- Rear wall of a tall welded box column, which leans forward 6°.
- Left and right walls: 5 mm steel, 216 apart inside; their rear edges are straight and lean with it. They are welded to this wall.
- The foot's top is 115 above the floor, the top frame's underside 3200.
- Rear covers hang on M5 posts screwed into the outer face, at x ±80. The covers' outer face is parallel to it, 47 further out. Measured up the slope from height 192 on the covers' outer face, the posts stand at 90, 602, 782, 1688, 1868 and 2906.
- Load: about 11 kN along its length, either way, when the column is stopped hard.
- The column is stress-relieved after welding and painted.
- 80 a year.

Steel like the walls it is welded to, laser-cut flat: the lean comes from the side walls, so nothing is bent.

It is 216 mm wide, to stand between the walls, and set in a little from their rear edges to leave a corner for the fillet weld. At 5 mm it gives the M5 posts six turns of thread. Less two screw holes, 11 kN over (216 - 10) x 5 mm is 11 MPa, so the thickness serves stiffness and threads, not strength.

The length is 3094 mm. That leaves about 2 mm at the foot and 5 mm at the top frame, so a long cut can't hold the side walls off either one while the box is tacked. The twelve post holes are tapped after stress relief, so heat and scale don't reach the threads.

The model, in CadQuery:

```python
"""Column back."""

import math
import cadquery as cq

COLUMN_W = 320
LEAN = 6
COVER_T = 2
COVER_Z = 192
COVER_TOP = 3172
REAR_SEAMS = (880, 1960)
STAND = 45  # air gap between column and covers
WALL_T = 5
WALL_X = COLUMN_W / 2 - COVER_T - STAND


def row(count, pitch):
    return [(k - (count - 1) / 2) * pitch for k in range(count)]


REAR_ENDS = [round((z - COVER_Z) / math.cos(math.radians(LEAN))) for z in (COVER_Z, *REAR_SEAMS, COVER_TOP)]
REAR_PANELS = dict(zip(("Lower", "Middle", "Upper"), zip(REAR_ENDS, REAR_ENDS[1:])))
REAR_POSTS = [(x, y) for a, b in REAR_PANELS.values() for x in row(2, 160) for y in (a + 90, b - 90)]
POST_M = 5

# y runs up the slope and z out of the wall; the origin is at height 192 on the covers' outer face
back = (
    cq.Workplane("XY", origin=(WALL_T - WALL_X, -70, -COVER_T - STAND - WALL_T))
    .box(2 * (WALL_X - WALL_T), REAR_ENDS[-1] + 28 + 70, WALL_T, centered=False)
    .copyWorkplane(cq.Workplane("XY", origin=(0, 0, -COVER_T - STAND)))
    .pushPoints(REAR_POSTS)
    .hole(POST_M)
)

result = back
```
